Design the sliding jaw that carries a gripper's finger. There are three per gripper, 120° apart, so 3,000 a year.

Heights are from the housing's face, radii from its centre. The jaw runs radially in a slot 10 mm wide and 17.5 deep, crossed by a hard anodised guide groove, 18 wide, from 4.5 to 10.5 deep. A 22 mm bore down the housing's centre cuts away the inner ends of slot and groove. Beneath the jaw a pinion drives it: module 1, 17 teeth, 20°, 8.8 wide, axis at radius 18.5, pitch line 16 deep, 0.1 mm backlash. Travel is 10 mm. Closed, a jaw tooth's middle stands 0.79 mm inside the pinion's axis, and a 7 mm screw head must still pass between the three jaws. Open, the jaw may reach radius 37.5 on its centre line.

The finger has two M4 screws, 12 mm apart along the travel, and midway a cross key, 4 wide and 1.2 high. It must not rub on the housing. The teeth push with up to 107 N; the finger grips 15 mm above the face. Repeat centring matters most.

The grip tips the jaw, so the guide should be as long as the room allows. At 23.5 mm, the jaw runs from radius 3.9 closed to the rim when open, and the closed jaws leave a 7.9 mm circle for the screw. Closed, the wings hang up to 6 mm over the central bore, so only 18 to 20 mm of their length guides; open, nearly all of it does.

Only the wings guide. They are ground 0.03 mm smaller than the groove both ways, while the 9.7 mm stem stays clear. Shallow run-outs at the wings' roots free the grinding wheel. The wings' inner corners are cut back 3 mm, without which neighbouring jaws would collide when closed.

The top stands 1 mm proud, which keeps the finger off the housing. A 4 × 2 mm groove takes the key, and the two M4 holes end well above the teeth.

C45 is milled from square bar in two set-ups, toothed along its lower edge, induction hardened and then ground on the guide faces.

The part in CadQuery (millimetres):

```python
"""Master jaw. A cross-shaped slide with teeth beneath; the origin is on its top face, at the inner end."""

import math
import cadquery as cq

EDGE = 0.5  # chamfer on the stem's upright corners
DRILL_POINT = 140
TAP_DRILL = {4: 3.3, 5: 4.2}
MODULE = 1
TEETH = 17
PRESSURE_ANGLE = 20
BACKLASH = 0.05  # taken off each tooth
ADDENDUM = MODULE
DEDENDUM = 1.25 * MODULE
TOOTH_ROOT = 0.3 * MODULE
TOOTH_PITCH = math.pi * MODULE
PITCH_R = MODULE * TEETH / 2
JAW_GAPS = 7  # the first one opens the inner end
END_TOOTH = 1.2  # from the end of a rack to the middle of its first tooth
SLOT_W = 10
GUIDE_W = 18
GUIDE_H = 6
LIP = 4.5
SHAFT_Z = -24.5
JAW_PROUD = 1  # keeps a top jaw off the face
JAW_L = 23.5  # ends at the rim when open
JAW_PLAY = 0.03  # of the ground wings in the guide groove, both ways; each jaw is matched to its gauged groove within 0.01
JAW_W = SLOT_W - 0.3
JAW_PITCH_Z = SHAFT_Z + PITCH_R - JAW_PROUD
JAW_H = ADDENDUM - JAW_PITCH_Z
WING_W = GUIDE_W - JAW_PLAY
WING_TOP = -JAW_PROUD - LIP - JAW_PLAY / 2
WING_BOTTOM = WING_TOP - GUIDE_H + JAW_PLAY
WING_CORNERS = (3, 1)  # lead-ins; the inner ones also clear the next jaw
RUN_OUT_W, RUN_OUT_DEPTH = 1.6, 0.3  # for the grinding wheel, at the root of each wing
TOP_JAW_M, TOP_JAW_PITCH = 4, 12  # two M4 screws and a cross tenon hold a top jaw
TOP_JAW_THREAD, TOP_JAW_DRILL = 8, 10.5
TENON_W, TENON_DEPTH, TENON_ROOT = 4, 2, 0.75


def point_length(d):
    """Length of a drill's point."""
    return d / 2 / math.tan(math.radians(DRILL_POINT / 2))


def drilled(*steps, flat=False):
    """A blind hole down from z = 0: (diameter, depth) for each step; steps and floor slope as a drill's point, unless they are flat."""
    outline = [(0, 0), (steps[0][0] / 2, 0)]
    for (d, depth), (below, _) in zip(steps, [*steps[1:], (0, 0)]):
        outline += [(d / 2, -depth), (below / 2, -depth - (0 if flat else point_length(d - below)))]
    return cq.Workplane("XZ").polyline(outline).close().revolve(360, (0, 0, 0), (0, 1, 0))


def tapped(m, thread, drill):
    """A blind tapped hole down from z = 0."""
    return drilled((m, thread), (TAP_DRILL[m], drill))


def rack_gap():
    """A tooth gap across the slot at x = 0, with the pitch line on z = JAW_PITCH_Z and the tips toward -z."""
    slope = math.tan(math.radians(PRESSURE_ANGLE))
    half = (TOOTH_PITCH / 2 + BACKLASH) / 2
    root, mouth = half - DEDENDUM * slope, half + 1.5 * ADDENDUM * slope
    return (
        cq.Workplane("XZ", origin=(0, SLOT_W / 2, JAW_PITCH_Z))
        .polyline([(-root, DEDENDUM), (root, DEDENDUM), (mouth, -1.5 * ADDENDUM), (-mouth, -1.5 * ADDENDUM)])
        .close()
        .extrude(SLOT_W)
        .edges("|Y and >Z")
        .fillet(TOOTH_ROOT)
    )


def slide(width, top, bottom, inner, outer):
    """A bar along +x with its upright corners chamfered."""
    return (
        cq.Workplane("XY", origin=(0, 0, bottom))
        .box(JAW_L, width, top - bottom, centered=(False, True, False))
        .edges("|Z and <X")
        .chamfer(inner)
        .edges("|Z and >X")
        .chamfer(outer)
    )


jaw = slide(JAW_W, 0, -JAW_H, EDGE, EDGE).union(slide(WING_W, WING_TOP, WING_BOTTOM, *WING_CORNERS))

run_out_y = (JAW_W + RUN_OUT_W) / 2
run_outs = (
    cq.Workplane("YZ")
    .pushPoints([(y, z) for y in (-run_out_y, run_out_y) for z in (WING_TOP, WING_BOTTOM)])
    .rect(RUN_OUT_W, 2 * RUN_OUT_DEPTH)
    .extrude(JAW_L)
)
jaw = jaw.cut(run_outs)

gap = rack_gap()
for k in range(JAW_GAPS):
    jaw = jaw.cut(gap.translate((END_TOOTH + (k - 0.5) * TOOTH_PITCH, 0, 0)))

# seat of the top jaw
tenon = cq.Workplane("XY").box(TENON_W, SLOT_W, 2 * TENON_DEPTH).edges("|Y").fillet(TENON_ROOT)
jaw = jaw.cut(tenon.translate((JAW_L / 2, 0, 0)))
screw = tapped(TOP_JAW_M, TOP_JAW_THREAD, TOP_JAW_DRILL)
for x in (-TOP_JAW_PITCH / 2, TOP_JAW_PITCH / 2):
    jaw = jaw.cut(screw.translate((JAW_L / 2 + x, 0, 0)))

result = jaw
```
